- Purpose: set a relief valve's pressure by compressing its pilot spring, and close the spring's room against oil.
- Positions are from the inner stop face in the valve body, plus outward.
- Body: 16 mm seal bore from 0 to 9; M18 × 1 from 12.5 to 25.5; a lock nut 5 mm high beyond.
- Outer stop: a 3 mm cross pin, lower edge at 10, inner edge 5.9 mm from the axis.
- Spring: 8 mm outside, 30 N/mm, 19 mm free, lower end at 5.3. It must give 113 N at the inner stop and 23 N three turns out. A shim 8 mm wide, nominally 0.5 mm thick, lies on its upper end. An 8 mm tube fills the centre up to 3.
- Seal: O-ring 12.42 × 1.78 with a backup ring.
- Worst load: 315 bar in the spring's room.
- Turned by spanner, under 5 Nm.
- 1,000 a year.

Three turns of 1 mm pitch must fit between the stop face and the pin at 10, so the head is 7 mm long. It carries the seal groove. Its upper rim is cut back to 15.6 mm, so a mark left by the pin cannot score the seal bore.

Above the head an 11.6 mm waist clears the pin by 0.1 mm. The spring's 8.5 mm pocket passes through it and leaves a 1.55 mm wall. At 315 bar this sees 104 MPa hoop and 93 MPa axial compression, about 175 MPa combined. 42CrMo4 bought at 30 HRC carries that and needs no hardening after turning.

The pocket is 21 mm deep, which gives the spring its 113 N at the inner stop with the 0.5 mm shim. At the outer stop 7.9 mm of full thread still engages. A 10 mm hexagon takes the spanner.

The part in OpenSCAD (millimetres):

```openscad
// Adjuster.

$fn = 96;
eps = 0.01;

GLAND_DEPTH = 1.4;
GLAND_WIDTH = 2.4;
BACKUP_WIDTH = 1.2;
PLAY = 0.08;
END_CHAMFER = 0.3;

// An O-ring groove from z upward, in a land that fits the bore.
function gland(bore, z) =
    let (land = bore - PLAY, root = bore - 2 * GLAND_DEPTH, width = GLAND_WIDTH + BACKUP_WIDTH)
    [[land, z], [root, z], [root, z + width], [land, z + width]];

// The chamfered lower end of a land that fits the bore.
function spigot_end(bore, z) =
    [[bore - PLAY - 2 * END_CHAMFER, z], [bore - PLAY, z + END_CHAMFER]];

// An outside thread, chamfered to its root at both ends.
function thread(d, pitch, z0, z1) =
    let (c = round(6 * pitch) / 10)
    [[d - 2 * c, z0], [d, z0 + c], [d, z1 - c], [d - 2 * c, z1]];

ADJUST_D = 18;
FINE_PITCH = 1;
DRIVE_AF = 10;
DRIVE_BLANK = 12;
DRIVE_LENGTH = 6;
WAIST_D = 11.6;

function drive_end(z) =
    [[DRIVE_BLANK, z], [DRIVE_BLANK, z + DRIVE_LENGTH - 0.7], [DRIVE_AF - 0.4, z + DRIVE_LENGTH]];

THROAT_D = 8.5;
SPRING_BORE = 16;
ADJUSTER_HEAD = 7;
ADJUSTER_THREAD_Z = [14, 37];
ADJUSTER_GLAND_Z = 1.2;
RIM_D = 15.6;
ADJUSTER_POCKET = 21;
ADJUSTER_OUT = concat(
    spigot_end(SPRING_BORE, 0),
    gland(SPRING_BORE, ADJUSTER_GLAND_Z),
    [[SPRING_BORE - PLAY, ADJUSTER_HEAD - 1],
     [RIM_D, ADJUSTER_HEAD], [WAIST_D, ADJUSTER_HEAD], [WAIST_D, ADJUSTER_THREAD_Z[0]]],
    thread(ADJUST_D, FINE_PITCH, ADJUSTER_THREAD_Z[0], ADJUSTER_THREAD_Z[1]),
    drive_end(ADJUSTER_THREAD_Z[1])
);
// From the top down, to close the outside.
ADJUSTER_IN = [[0, ADJUSTER_THREAD_Z[1] + DRIVE_LENGTH], [0, ADJUSTER_POCKET],
               [THROAT_D, ADJUSTER_POCKET], [THROAT_D, 0]];

// The half section of a turned piece, to revolve about z.
module section(outside, inside) {
    polygon([for (p = concat(outside, inside)) [p[0] / 2, p[1]]]);
}

// What is cut away round a hexagon.
module hexagon_scrap(af) {
    difference() {
        circle(r = af);
        circle(r = af / 2 / cos(30), $fn = 6);
    }
}

difference() {
    rotate_extrude() section(ADJUSTER_OUT, ADJUSTER_IN);
    translate([0, 0, ADJUSTER_THREAD_Z[1]])
        linear_extrude(DRIVE_LENGTH + eps) hexagon_scrap(DRIVE_AF);
}
```
